Two AA cells stand side by side in a toy, pointing opposite ways. This part joins their upper ends in series and presses on both.

- Datum: the bay's floor, on its centre line, at the part's seat; sizes in mm.
- Cell axes: 7.5 each side of the centre and 7.5 above the floor. The cells' ends lie 3.6 below the seat; one is a button, the other flat. Cells vary from 49.2 to 50.5 in length, and springs at their lower ends share the difference.
- Floor: 1.6 thick, with a slot 4.1 × 1.1 under each cell axis at the seat.
- Two ribs, 1.8 wide and 6 high, back the seat on the cells' axes.
- The door's inside is 13.7 above the floor beside each axis.
- Other ribs catch a dropped cell after 1.9 of spring travel.
- Current: 0.97 A. 100,000 a year.

It has to conduct and stay springy, so it is one stamping of 0.2 mm phosphor bronze with a finger 8 wide for each cell. A web 3 wide joins them; 0.97 A through 0.6 mm² is 1.6 A/mm², which stays cool.

Each finger runs up from the floor along its backing rib, folds back through 180° at 0.9 radius, and kicks 15° toward the cell. Fold and kick together fill the 3.6 gap. The fold stands 13.5 above the floor, just under the door. The kick's slope leads the cell in, and a turned-up tip lets it slide out without catching.

The kick is bent 17° further than it sits, and that gives the pressure. I estimate 2.1 N per mm, so 2 to 4 N over the range of cells; this is to be tested.

A tab 4 wide under each finger passes its slot and is bent over behind the floor, which needs no other fastener.

The part in FreeCAD (millimetres):

```python
"""Cell bridge, drawn as it sits under the cells' pressure.

x runs up from the bay's floor, whose face is at x = 5.6; y = 0 is the centre line; z runs from the seat toward the cells."""

import math
import FreeCAD as App
import Part
from FreeCAD import Vector

WALL = 1.6
CELL_X = 7.5
CONTACT_WIDTH = 8
CONTACT_TAB = 4
CONTACT_BEND_R = 0.9
STRIP = 0.2
STRIP_BEND_R = 0.6
ABOUT_FACE = App.Rotation(Vector(0, 0, 1), 180)


def k_factor(r, t):
    return 0.43 if r < 3.5 * t else 0.5


def allowance(angle, r, t):
    return math.radians(abs(angle)) * (r + k_factor(r, t) * t)


def folded(runs, t, r, width):
    """A bent strip from x = 0, centred on y = 0, from straights and angles by turns."""
    low, high = Vector(0, -width / 2, 0), Vector(0, -width / 2, t)
    start = Part.LineSegment(low, high).toShape()
    lower, upper = [], []
    heading = 0
    for straight, angle in zip(runs[0::2], runs[1::2] + [0]):
        way = App.Rotation(Vector(0, 1, 0), -heading).multVec(Vector(straight, 0, 0))
        lower.append(Part.LineSegment(low, low + way).toShape())
        upper.append(Part.LineSegment(high, high + way).toShape())
        low, high = low + way, high + way
        if angle:
            up = (high - low) * (1 / t)
            hinge = high + up * r if angle > 0 else low - up * r
            half = App.Rotation(Vector(0, 1, 0), -angle / 2)
            ends = []
            for point, side in ((low, lower), (high, upper)):
                middle = hinge + half.multVec(point - hinge)
                end = hinge + half.multVec(middle - hinge)
                side.append(Part.Arc(point, middle, end).toShape())
                ends.append(end)
            low, high = ends
            heading += angle
    tip = Part.LineSegment(high, low).toShape()
    profile = Part.Face(Part.Wire([start, *upper, tip, *lower[::-1]]))
    return profile.extrude(Vector(0, width, 0))


CONTACT_ROOT = 5.6  # the tab, behind the bay's floor and through it
CONTACT_BENDS = [12.4, 180, 0.5, -15, 5.2, 45, 1.2]  # fold, kick toward the cell, tip


def bridge_blank():
    """Two fingers, joined by a crosspiece at the bay's floor."""
    blank = folded(CONTACT_BENDS, STRIP, CONTACT_BEND_R, 2 * CELL_X + CONTACT_WIDTH)
    blank.translate(Vector(CONTACT_ROOT, 0, 0))
    gap = 2 * CELL_X - CONTACT_WIDTH
    return blank.cut(Part.makeBox(20, gap, 10, Vector(CONTACT_ROOT + 3, -gap / 2, -1)))


def fitted_contact(blank, *tabs):
    """A contact whose tabs are bent over behind the bay's floor."""
    straight = WALL - STRIP_BEND_R
    rest = CONTACT_ROOT - straight - allowance(90, STRIP_BEND_R, STRIP)
    tab = folded([straight, 90, rest], STRIP, STRIP_BEND_R, CONTACT_TAB)
    places = [App.Placement(Vector(CONTACT_ROOT, y, 0), ABOUT_FACE) for y in tabs]
    return blank.multiFuse([tab.transformed(place.toMatrix()) for place in places]).removeSplitter()


result = fitted_contact(bridge_blank(), -CELL_X, CELL_X)
Part.show(result)
```
